- The lower cargo bay of a delivery robot has an ABS liner with its front right corner missing, because the door's upright shaft stands there. This part closes that corner, so that no parcel touches the shaft.
- Positions are from the robot's axis and the floor; x to the right, y to the rear.
- Liner: cut away to the right of x 110 and ahead of y -130, with a 6 mm radius at the corner. It is 229 mm high outside at the front, from 407 to 636 mm up, and its right wall's outside lies near x 157.
- Shaft: 18 mm, turning at x 125, y -147.
- Door: a foam tape, squeezed to 3.4 mm, must seal between this part's front edge and the door's gently curved inner face.
- Load: a 7.5 kg order sliding against it under braking on a 1 in 12 ramp, about 15 N.
- Spills are wiped off. 1,000 a year.

Two flat walls at a right angle will close the corner. For a shape this simple a mould would be hard to pay back at 1,000 a year, so I cut it from 3 mm ABS sheet and bend it hot over a form. ABS also lets it be solvent bonded to the liner, which leaves no screws in the bay and no open joint for spills.

One leg runs forward beside the shaft, the other across to the liner's right wall. Their faces continue the liner's cut edges at x 110 and y -130, and the bend's 6 mm outer radius matches the liner's corner. The shaft keeps 3 mm of air to the first leg and 5 mm to the second.

The part is 229 mm high, the liner's full height. Its front edge is cut to follow the door's inner face at 3.4 mm, so the tape is squeezed evenly from top to bottom.

The model, in CadQuery:

```python
"""Lower jamb."""

import math
import cadquery as cq

BODY_ROWS = [(350, 232, 232, 232, 0), (430, 217, 217, 219, 0.27), (510, 202, 206, 209, 0.56), (590, 190, 198, 203, 0.8),
             *[(z, 185, 195, 200, 0.9) for z in range(670, 1000, 80)]]
FRONT_POWER, REAR_POWER = 8, 6  # of the superellipse
BODY_WALL = 3.5
LOWER_SILL = 388
LOWER_HEAD = 655
LINER_HALF = 158
LINER_WALL = 3
LINK_SLOT = 19
SEAL_T = 3.4
NICHE_X, NICHE_Y = 110, -130  # the corner of each bay in which its crank shaft stands


def plan_point(row, angle, inset):
    z, half, front, rear, square = row

    def point(turn):
        c, s = math.cos(turn), math.sin(turn)
        power = FRONT_POWER if s < 0 else REAR_POWER
        swell = 1 - square + square * (abs(c) ** power + abs(s) ** power) ** (-1 / power)
        return cq.Vector(half * swell * c, (front if s < 0 else rear) * swell * s, z)

    turn = math.radians(angle)
    way = (point(turn + 0.001) - point(turn - 0.001)).normalized()
    return point(turn) + cq.Vector(-way.y, way.x, 0) * inset


def plan(row, inset):
    """The body's outline at a height: between a circle and a crowned square."""
    points = [plan_point(row, 180 + 7.5 * k, inset) for k in range(48)]
    return cq.Wire.assembleEdges([cq.Edge.makeSpline(points, periodic=True, parameters=list(range(49)))])


def skin(inset=0.0):
    """The solid body from base to top, inset from its outside."""
    return cq.Solid.makeLoft([plan(row, inset) for row in BODY_ROWS])


def front_y(body, x, z):
    """Where a line running back at x and z enters the body."""
    line = cq.Edge.makeLine(cq.Vector(x, -300, z), cq.Vector(x, 0, z))
    return min(vertex.Y for vertex in line.intersect(body).Vertices())


sill = LOWER_SILL
head = LOWER_HEAD

low, high, middle = sill + LINK_SLOT, head - LINK_SLOT, NICHE_X + LINER_WALL / 2
body = skin(BODY_WALL + SEAL_T)
edge = [(round(front_y(body, middle, z), 1), z) for z in (low + (high - low) * k / 3 for k in range(4))]

inner_x, inner_y = NICHE_X + LINER_WALL, NICHE_Y - LINER_WALL
angle = (
    cq.Workplane("XY", origin=(0, 0, low))
    .polyline([
        (NICHE_X, -200),
        (inner_x, -200),
        (inner_x, inner_y),
        (LINER_HALF - 1, inner_y),
        (LINER_HALF - 1, NICHE_Y),
        (NICHE_X, NICHE_Y),
    ])
    .close()
    .extrude(high - low)
    .edges(cq.selectors.NearestToPointSelector((inner_x, inner_y, (low + high) / 2)))
    .fillet(LINER_WALL)
    .edges(cq.selectors.NearestToPointSelector((NICHE_X, NICHE_Y, (low + high) / 2)))
    .fillet(2 * LINER_WALL)
)
front = (
    cq.Workplane("YZ", origin=(middle, 0, 0))
    .polyline([*edge, (-210, high), (-210, low)])
    .close()
    .extrude(LINER_WALL, both=True)
)

result = angle.cut(front)
```
